Lower body of a palm-sized floor toy; it carries everything else. Datum: floor z = 0, under the body's middle, front toward −y (mm).
- Upper shell: meets it at z = 32, outline 70 × 99, corners R12. Its screw posts end at z = 40, at (±24, −41.7) and (±20, 41.7).
- Face panel 45.8 × 36 and rear mount 41 × 34: held between both shells, centred on z = 32.
- Gearbox, from above: feet at (±16, 31.6), z = 19, and (±22, −15), z = 26.5. Bearing bosses 7.8 across at y = 18.2, z = 20.
- Wheels: 40.4 across, from x = 28.2 outward.
- Three AAA cells across, at y = −30.9, −20 and −9.1, z = 11.15, with a screwed door below; a reversed one must not connect.
- Battery contacts: 0.5 mm strip, one leg at each end of each cell, its 3.3 mm tang pressed up into the bay's roof at x = ±24.5.
- Skid: 4 mm stem at (0, −42.7), seat at z = 2.7.
- Slide switch: (0, 37.3), flange at z = 13.9, holes 19 apart.
- Leads run to the rear, past the screws.
- Loads: 110 N from above; 850 mm drop.
- 100,000 a year.

So many neighbours need fixed places that one moulding should hold them all; separate brackets would add up their errors. ABS takes the drop and moulds cheaply at this volume.

Everything draws straight up or down. The wheel wells open downward, and the slots for the bearing bosses open upward, so the gearbox drops in whole. The end windows are widest at the seam and need no slides.

The floor is 2 mm thick, the battery bay's walls 1.7 and the wells' 1.5. A lip 2 mm high locates the upper shell. Screw tubes rise to z = 40 and meet its posts, with the heads hidden deep inside.

Ribs in the bay let only a cell's pip reach the plus contact. Two slotted ribs at the rear hold the leads clear of the screw tubes. The main inside corners have R0.9 where walls meet and R0.5 at the roots of posts, because a drop starts cracks at sharp ones.

CAD program (build123d, mm):

```python
"""Chassis. The lower shell, with wheel wells, battery bay and screw tubes"""

import functools
import math
from build123d import *

WIDTH, LENGTH, CORNER = 70, 99, 12
TOP, ROLL = 60, 19
BELLY, BELLY_R, SEAM = 4, 7, 32
WALL, DRAFT = 2, 1.5
INSIDE_R, ROOT_R = 0.9, 0.5  # radii where two walls meet, and at the root of a post
LIP_H, LIP_T, LIP_PLAY, SKIRT = 2, 1, 0.15, 0.95
FLOOR = BELLY + WALL
PILOT, CLEAR, BOSS = 1.75, 2.5, 5
SHELL_SCREWS = [(24, -41.7), (-24, -41.7), (20, 41.7), (-20, 41.7)]
TUBE_TOP, TUBE_D, TUBE_BORE = 40, 7.2, 4.7
FORK_X, FORK_Y, FORK_W, FORK_T, FORK_SLOT, FORK_SPAN = 12.7, 42.7, 8.6, 1.2, 1, (20, 29)
END_Y, END_WALL, END_PLAY, END_LEAN = 45.6, 1.6, 0.15, 3
BACKING_X, BACKING_T, BACKING_L = 5.2, 1.3, 4  # ribs behind the lower edges of the face panel and the rear mount (the lug)
FACE_W = 45.8
FACE_R = 14
FACE_H = 36
LUG_W = 41
LUG_R = 3.3
LUG_H = 34
AXLE_Y = 18.2
TYRE_D = 40
AXLE_Z = TYRE_D / 2
WELL_R, WELL_X, WELL_WALL = 21.3, 26.8, 1.5
AXLE_AT = (AXLE_Y, AXLE_Z)
BEARING_D = 7.8
CASE_FEET = [(16, 31.6, 19), (22, -15, 26.5)]  # x, y and height of the gearbox's two screwed feet on each side
BAY_Y, BAY_W, BAY_L, BAY_R, BAY_TOP, BAY_WALL = -20, 50, 33, 1.2, 16.7, 1.7
DOOR_T = 2
DOOR_LAP = 0.8
DOOR_TAB_X = 12.5
DOOR_TAB_W = 10
CELL_PITCH = 10.9
CELLS = [(BAY_Y + k * CELL_PITCH, plus) for k, plus in ((-1, 1), (0, -1), (1, 1))]  # y, and the side to which plus points
SCOOP_AT, SCOOP_D, SCOOP_TOP, SCOOP_LEAN, SCOOP_WALL = (16.5, BAY_Y + BAY_L / 2), 13, 12.3, 12, 1.4
DOOR_HINGE_Y = BAY_Y - BAY_L / 2 - BAY_WALL - 0.45
DOOR_SCREW_Y = 2.6
DOOR_CUP_Z = 6.9
DOOR_CUP_D = 7
NUT_Z = 8.8
NUT_FLATS = 4
KEEPER_D, KEEPER_T = 4, 0.4  # washer that keeps the screw in the door
STRIP = 0.5
CONTACT_X = 24.75
BUTTON_H = 0.5
BUTTON_X = CONTACT_X - STRIP - BUTTON_H
TANG_W = 3.3
TANG_PRESS = 0.06
GUARD_GAP, GUARD_T, GUARD_FOOT = 4.6, 1.4, 8.7  # a pair of ribs at each end of each cell; the plus pip is 3.8 across at most
PLUS_GUARD, MINUS_GUARD = BUTTON_X - 0.4, CONTACT_X - STRIP - 2.6  # their faces
SIGN_X, SIGN_L, SIGN_W, SIGN_DEEP = 15.5, 5, 1.1, 0.3
SKID_Y = -42.7
SKID_D = 9.4
SKID_H = 2.7
SKID_STEM = 4
SKID_GRIP = 6.5
SWITCH_Y = 37.3
SWITCH_Z = 13.9
SWITCH_HOLES = 19
SWITCH_TRAVEL = 3
THUMB_W = 3.4
THUMB_L = 4
RECESS_W = 13
RECESS_L = 8.4
RECESS_DEEP = 2
RECESS_WALL = 1.6
CAP_Z = BELLY + RECESS_DEEP + RECESS_WALL
tan = lambda degrees: math.tan(math.radians(degrees))
polar = lambda r, radians: (r * math.cos(radians), r * math.sin(radians))


def discs(d, *spots):
    with BuildSketch() as s:
        with Locations(*(spots or [(0, 0)])):
            Circle(d / 2)
    return s.sketch


def pads(w, h, *spots, r=0):
    with BuildSketch() as s:
        with Locations(*(spots or [(0, 0)])):
            RectangleRounded(w, h, r) if r else Rectangle(w, h)
    return s.sketch


def figure(points, r=0, grow=0):
    """A polygon, its corners rounded by r, grown all round."""
    with BuildSketch() as s:
        Polygon(*points, align=None)
        if r:
            fillet(s.vertices(), r)
        if grow:
            offset(amount=grow)
    return s.sketch


def prism(sketch, start, end, draft=0.0, plane=Plane.XY):
    """The sketch extruded from one height to another, narrowing on the way by the draft angle."""
    solids = [Solid.extrude(f, (0, 0, abs(end - start))) for f in sketch.faces()]
    if draft:
        solids = [s.draft([f for f in s.faces() if abs(f.normal_at().Z) < 0.5], Plane.XY, draft) for s in solids]
    return [plane.location * Pos(0, 0, start) * (s if end > start else s.mirror(Plane.XY)) for s in solids]


def boss(*sizes, **more):
    add(prism(*sizes, **more))


def pocket(*sizes, **more):
    add(prism(*sizes, **more), mode=Mode.SUBTRACT)


def rooted(sketch, floor, end, draft, r):
    """A boss that rises from a floor with a radius round its root; its foot is sunk in that floor."""
    with BuildPart() as p:
        boss(offset(sketch, r + 0.1, mode=Mode.PRIVATE), floor - 0.5, floor)
        boss(sketch, floor, end, draft)
        fillet([w for f in p.faces().filter_by(Plane.XY).group_by(Axis.Z)[1] for w in f.inner_wires()[0].edges()], r)
    return p.part


def plan(inset):
    return pads(WIDTH - 2 * inset, LENGTH - 2 * inset, r=CORNER - inset)


@functools.cache
def tub(inset=0.0):
    """The body below the seam"""
    with BuildPart() as p:
        boss(plan(inset), SEAM, BELLY + min(inset, WALL), DRAFT)
        fillet(p.faces().sort_by(Axis.Z)[0].edges(), BELLY_R - inset)
    return p.part


def barrel(w, h, r, grow=0.0):
    """Outline of face and lug: widest on the seam, so that their windows draw from both shells."""
    half, lean = w / 2 + grow, (h / 2 + grow) * tan(END_LEAN)
    with BuildSketch() as s:
        Polygon(*[(side * x, side * y) for side in (1, -1) for x, y in ((half - lean, -h / 2 - grow), (half, 0), (half - lean, h / 2 + grow))], align=None)
        fillet([v for v in s.vertices() if abs(v.Y) > 1], r + grow)
        fillet([v for v in s.vertices() if abs(v.Y) < 0.01], 30 + grow)
    return s.sketch


FACE_PLANE = Plane((0, -END_Y, SEAM), x_dir=(1, 0, 0), z_dir=(0, -1, 0))
LUG_PLANE = Plane((0, END_Y, SEAM), x_dir=(-1, 0, 0), z_dir=(0, 1, 0))


def end_windows(reach=8, start=0):
    return (prism(barrel(FACE_W, FACE_H, FACE_R, END_PLAY), start, reach, plane=FACE_PLANE)
            + prism(barrel(LUG_W, LUG_H, LUG_R, END_PLAY), start, reach, plane=LUG_PLANE))


def backing(end, long=BACKING_L, out=0):
    """Plan of the two ribs behind the face (end -1) or the lug (1), which take a push or a knock"""
    return pads(BACKING_T, long, *[(x, end * (END_Y - END_PLAY + out - long / 2)) for x in (BACKING_X, -BACKING_X)])


def wells(grow=0.0, reach=40):
    """The two wheel wells: arches that open downward, their back walls drafted"""
    r, lean = WELL_R + grow, math.radians(DRAFT)
    shoulder, foot = polar(r, lean), r / math.cos(lean) + AXLE_Z * tan(DRAFT)
    with BuildPart() as p:
        with BuildSketch(Plane.YZ.offset(WELL_X - 5)):
            with BuildLine(Pos(AXLE_AT)):
                ThreePointArc(shoulder, (0, r), (-shoulder[0], shoulder[1]))
                Polyline((-shoulder[0], shoulder[1]), (-foot, -AXLE_Z), (foot, -AXLE_Z), shoulder)
            make_face()
        extrude(amount=reach - WELL_X + 5)
        split(bisect_by=Plane((WELL_X - grow, 0, BELLY), z_dir=(1, 0, -tan(1))))
        fillet(p.faces().sort_by(Axis.X)[0].edges().sort_by(Axis.Z)[1:], INSIDE_R + grow)
    return [p.part.solid(), p.part.solid().mirror(Plane.YZ)]


def door_outline(grow=0.0):
    """The door laps the bay and the finger scoop, and reaches past its screw at nearly full width."""
    side, front, knee, rear = BAY_W / 2 + DOOR_LAP, BAY_Y - BAY_L / 2 - DOOR_LAP, SCOOP_AT[1] - 0.5, SCOOP_AT[1] + SCOOP_D / 2 + DOOR_LAP
    half = [(side, front), (side, knee), (side - 4.5, rear)]
    with BuildSketch() as s:
        add(figure(half + [(-x, y) for x, y in half[::-1]], 2, grow))
        add(discs(DOOR_CUP_D + 1 + 2 * grow, (0, DOOR_SCREW_Y)))
    return s.sketch


def axle_slots(reach=33.5):
    """Slots down the wells' backs, in which the gearbox's bearing bosses seat."""
    r, lean, high = BEARING_D / 2 + 0.1, math.radians(3), WELL_R + 4
    side, top = polar(r, -lean), r / math.cos(lean) + high * tan(3)
    with BuildSketch() as s:
        with BuildLine(Pos(AXLE_AT)):
            ThreePointArc((-side[0], side[1]), (0, -r), side)
            Polyline(side, (top, high), (-top, high), (-side[0], side[1]))
        make_face()
    return prism(s.sketch, -reach, reach, plane=Plane.YZ)


def cell_guards():
    """Ribs beside each contact. At plus they stand proud of it, so that only the pip gets through and a reversed cell leaves the circuit open;
    at minus they stop the cell before the spring goes solid."""
    with BuildSketch() as s:
        for y, plus in CELLS:
            for side, face in ((plus, PLUS_GUARD), (-plus, MINUS_GUARD)):
                add(pads(BAY_W / 2 + 1 - face, GUARD_T, *[(side * (BAY_W / 2 + 1 + face) / 2, y + k * (GUARD_GAP + GUARD_T) / 2) for k in (1, -1)]))
    return s.sketch


def polarity_signs():
    """Plus and minus over each cell, as IEC 62115 asks."""
    return pads(SIGN_W, SIGN_L, *[(x, y) for y, _ in CELLS for x in (SIGN_X, -SIGN_X)]) + pads(SIGN_L, SIGN_W, *[(plus * SIGN_X, y) for y, plus in CELLS])


def underside_openings():
    """All that is let into the chassis from below, but the wells."""
    with BuildPart() as bay:
        boss(pads(BAY_W, BAY_L, (0, BAY_Y), r=BAY_R), BELLY + DOOR_T, BAY_TOP, 1)
        fillet(bay.faces().sort_by(Axis.Z)[-1].edges(), INSIDE_R)
        boss(pads(BAY_W, GUARD_GAP + GUARD_T, *[(0, y) for y, _ in CELLS]), BELLY + DOOR_T, BAY_TOP, 1)  # square seats for the contacts' shoulders
        boss(discs(SCOOP_D, SCOOP_AT), BELLY + DOOR_T, SCOOP_TOP, SCOOP_LEAN)  # a fingertip rolls the rear cell out from here
        boss(polarity_signs(), BAY_TOP, BAY_TOP + SIGN_DEEP)
        for k in (-0.5, 0.5):  # ribs between the cells
            pocket(pads(BAY_W - 12, 1.3, (0, BAY_Y + k * CELL_PITCH)), BAY_TOP, BAY_TOP - 2.8, 2)
        pocket(cell_guards(), BAY_TOP, GUARD_FOOT, 0.6)
    tools = bay.part.solids() + prism(door_outline(), BELLY - 1, BELLY + DOOR_T)
    tools += prism(pads(DOOR_TAB_W + 0.8, 4, *[(x, DOOR_HINGE_Y + 1.85) for x in (DOOR_TAB_X, -DOOR_TAB_X)]), BELLY - 1, FLOOR + 1.9, 3)
    tools += prism(discs(DOOR_CUP_D + 0.4, (0, DOOR_SCREW_Y)), BELLY, DOOR_CUP_Z) + prism(discs(2.4, (0, DOOR_SCREW_Y)), BELLY, NUT_Z)
    tools += prism(discs(KEEPER_D + 0.4, (0, DOOR_SCREW_Y)), BELLY, DOOR_CUP_Z + KEEPER_T + 0.2)
    tools += prism(pads(STRIP + 0.1, TANG_W - TANG_PRESS, *[(side * (CONTACT_X - STRIP / 2), y) for side in (1, -1) for y, _ in CELLS]), BAY_TOP - 0.1, BAY_TOP + BAY_WALL)
    tools += prism(discs(TUBE_BORE + 2 * (TUBE_TOP - WALL) * tan(0.6), *SHELL_SCREWS), 0, TUBE_TOP - WALL, 0.6) + prism(discs(CLEAR, *SHELL_SCREWS), TUBE_TOP - WALL - 1, TUBE_TOP)
    tools += prism(discs(SKID_STEM + 0.3, (0, SKID_Y)), SKID_H - 1, SKID_H + SKID_GRIP, 0.6)
    tools += prism(pads(RECESS_W + 0.2, RECESS_L + 0.2, (0, SWITCH_Y), r=2), BELLY - 1, BELLY + RECESS_DEEP, 5)
    return tools + prism(pads(THUMB_W + SWITCH_TRAVEL + 1, THUMB_L + 0.9, (0, SWITCH_Y), r=0.5), BELLY, CAP_Z)


def wire_forks(root):
    """Slotted ribs that hold the leads low and inboard of the rear screw tubes."""
    (low, high), spots = FORK_SPAN, [(side * FORK_X, FORK_Y) for side in (1, -1)]
    with BuildPart() as p:
        boss(pads(FORK_W, FORK_T + 2 * (high - root) * tan(0.6), *spots), root, high, 0.6)
        pocket(pads(FORK_SLOT + 0.15, 4, *spots), high, low, 0.6)
        pocket(pads(FORK_SLOT + 1.4, 4, *spots), high, high - 1.2, 30)
    return p.part


feet = [(side * x, y, z) for x, y, z in CASE_FEET for side in (1, -1)]
posts = feet + [(side * SWITCH_HOLES / 2, SWITCH_Y, SWITCH_Z) for side in (1, -1)]
roof, ledge, base, side_wall = BAY_TOP + BAY_WALL, BELLY + DOOR_T + SCOOP_WALL, FLOOR - 0.5, SKIRT + LIP_PLAY + LIP_T
post = lambda x, y, z, root: prism(discs(BOSS + 2 * (z - root) * tan(0.6), (x, y)), root, z, 0.6)[0]
tubes = lambda root: prism(discs(TUBE_D + 2 * (TUBE_TOP - root) * tan(0.6), *SHELL_SCREWS), root, TUBE_TOP, 0.6)
with BuildPart() as hollow:  # the room under the seam, rounded where wells, tubes and posts meet floor and walls
    add(tub(side_wall))
    add(wells(WELL_WALL), mode=Mode.SUBTRACT)
    fillet([e for e in hollow.edges(Select.NEW) if e.center().Z < SEAM - 1], INSIDE_R)
    add(tubes(base) + [post(x, y, z, base) for x, y, z in posts if y > 0], mode=Mode.SUBTRACT)
    fillet([e for e in hollow.edges(Select.NEW) if e.center().Z < SWITCH_Z - 1], ROOT_R)
with BuildPart() as room:  # what the inner features may fill
    add(tub(WALL * 0.6))
    boss(plan(WALL - 0.4), SEAM - 1, SEAM + LIP_H)
    boss(plan(WALL + 0.6), SEAM - 1, TOP - ROLL + 3)
with BuildPart() as bay:
    add(rooted(pads(BAY_W + 2 * BAY_WALL, BAY_L + 2 * BAY_WALL, (0, BAY_Y), r=BAY_R + BAY_WALL), FLOOR, roof, 1, INSIDE_R))
    fillet(bay.faces().sort_by(Axis.Z)[-1].edges(), INSIDE_R + BAY_WALL)
    add([post(x, y, z, roof - 1) for x, y, z in posts if y < 0])
    fillet(bay.edges(Select.NEW), ROOT_R)
    boss((door_outline(SCOOP_WALL) & pads(WIDTH, 16, (0, SCOOP_AT[1] + 7))) + pads(2 * WELL_X + 4, 4, (0, SCOOP_AT[1] + 1)), base, ledge)  # roofs the door's rear
    fillet([e for e in bay.edges(Select.NEW) if e.center().Z > ledge - 0.01], INSIDE_R)
    add(rooted(discs(SCOOP_D + 1.5 * SCOOP_WALL, SCOOP_AT), ledge, SCOOP_TOP + SCOOP_WALL, SCOOP_LEAN, ROOT_R))
    pocket(pads(DOOR_TAB_W + 2, 2, *[(x, DOOR_HINGE_Y - 0.85) for x in (DOOR_TAB_X, -DOOR_TAB_X)]), FLOOR, FLOOR + INSIDE_R)  # flat seats for the door's toes
with BuildPart() as inside:
    add([bay.part, wire_forks(base), *tubes(SEAM), *[well.split(Plane.XY.offset(SEAM)) for well in wells(WELL_WALL)]])
    boss(pads(4.4, 3.5, *[(x - math.copysign(1, x), y + 3.2) for x, y in SHELL_SCREWS[:2]]), base, roof - 2, 1)
    boss(pads(7.4, 9.5, (0, SKID_Y + 0.95), r=2.5), base, SKID_H + SKID_GRIP, 1)
    boss(pads(RECESS_W + 2 * RECESS_WALL, RECESS_L + 2 * RECESS_WALL, (0, SWITCH_Y), r=3), base, CAP_Z)
    for end, high, long in ((-1, FACE_H, 2 * BACKING_L), (1, LUG_H, BACKING_L)):
        boss(backing(end, long), BELLY, SEAM - high / 2 + END_WALL + 0.5, 0.6)
        boss(backing(end, BACKING_L + 1, BACKING_L), BELLY, SEAM - high / 2 - 0.5, 0.6)
    boss(pads(11, 11, (0, DOOR_SCREW_Y), r=2), base, NUT_Z - 0.5, 1)
    boss(discs(7, (0, DOOR_SCREW_Y)), base, NUT_Z + 1.7, 1)
    add(room.part, mode=Mode.INTERSECT)
with BuildPart() as p:
    add(tub())
    boss(plan(SKIRT + LIP_PLAY), SEAM, SEAM + LIP_H)
    add([hollow.part, *prism(plan(side_wall), SEAM, SEAM + LIP_H)], mode=Mode.SUBTRACT)
    boss(discs(SKID_D + 0.3, (0, SKID_Y)), FLOOR + 1.2, SKID_H, 1)
    add(inside.part)
    for x, y, z in posts:
        pocket(discs(PILOT + 0.05, (x, y)), z, roof if y < 0 else base, 0.6)
    with BuildSketch(Plane.XY.offset(NUT_Z)):  # ISO 4032 M2 nut, pressed in
        with Locations((0, DOOR_SCREW_Y)):
            RegularPolygon(NUT_FLATS / 2 - 0.03, 6, major_radius=False)
    extrude(amount=3, mode=Mode.SUBTRACT)
    for tool in end_windows() + wells() + axle_slots() + underside_openings():
        add(tool, mode=Mode.SUBTRACT)

result = p.part
```
